Hold a small camera upright inside its housing and draw off its 3 W of heat. Heights are from the metal floor that you stand on; x and y are from the camera's axis. The camera is 29 mm square and occupies 27 to 57 mm. Its side at x = 14.5 has two M3 threads, 4.5 mm deep, at heights 33 and 51 on y = 0. Its network plug hangs below it, down to 9 mm, within x = ±7.5 and from y = -14 to 6; its lead leaves toward -y, no lower than 13 mm. The floor has M4 threads at x = 9, y = ±18.5. The housing's wall is at x = 27, and its screws' washers begin at y = ±26. Screws are M3 x 8 and M4 x 10. The tractor shakes it all day. Four a year.

An L fits: one leg flat on the floor, the other up the camera's side. I saw it from 60 x 30 x 5 mm aluminium angle, 46 mm long, which leaves 3 mm to the washers at each end. The long leg reaches 60 mm and covers the camera's full height.

The 5 mm wall suits both jobs. An M3 x 8 screw then enters the camera by 3 mm of its 4.5. For heat, the leg's section is 46 × 5 = 230 mm², and from the camera's middle to the floor is 42 mm. So 3 W costs 3 × 0.042 / (200 × 0.00023) = 2.7 K. The metal stays bare, since a coating would only add resistance at the joints.

The foot lies under the plug. Its two 4.5 mm holes are 37 mm apart, so the M4 heads stand just beyond the plug's body. The upright leg has two 3.4 mm holes, at 33 and 51 mm.

The part in CadQuery (millimetres):

```python
"""Camera bracket.

The origin is on the floor, at the upright leg's outer face: x = 19.5, y = 0 in the brief.
Here x runs toward the brief's -x, y runs up and z runs toward the brief's +y.
"""

import cadquery as cq

SIDES = (-1, 1)
CLEAR = {3: 3.4, 4: 4.5, 5: 5.5, 6: 6.6, 8: 9, 20: 21}  # clearance holes, ISO 273
box_base_t = 6
camera_w = 29
camera_l = 30
camera_z = 33
camera_screws = 18
bracket_size = (30, 60)
bracket_t = 5
bracket_l = 46
bracket_screws = 37
bracket_screw_at = 10.5
bracket_x = camera_w / 2 + bracket_t


def angle_section(width, height, thickness):
    return (
        cq.Workplane("XY")
        .moveTo(0, 0)
        .lineTo(width, 0)
        .lineTo(width, thickness)
        .lineTo(thickness, thickness)
        .lineTo(thickness, height)
        .lineTo(0, height)
        .close()
    )


def bracket_holes():
    """Where the bracket's screws stand in the metal floor, in the brief's x and y."""
    return [(bracket_x - bracket_screw_at, side * bracket_screws / 2) for side in SIDES]


def camera_holes():
    """The heights of the camera's two screws over the floor's underside, which is box_base_t below its top."""
    return [camera_z + (camera_l + side * camera_screws) / 2 for side in SIDES]


bracket = angle_section(*bracket_size, bracket_t).extrude(bracket_l / 2, both=True)

floor_screws = (
    cq.Workplane("XZ")
    .pushPoints([(bracket_screw_at, y) for _, y in bracket_holes()])
    .circle(CLEAR[4] / 2)
    .extrude(-bracket_t)
)
upright_screws = (
    cq.Workplane("YZ")
    .pushPoints([(z - box_base_t, 0) for z in camera_holes()])
    .circle(CLEAR[3] / 2)
    .extrude(bracket_t)
)

result = bracket.cut(floor_screws).cut(upright_screws)
```
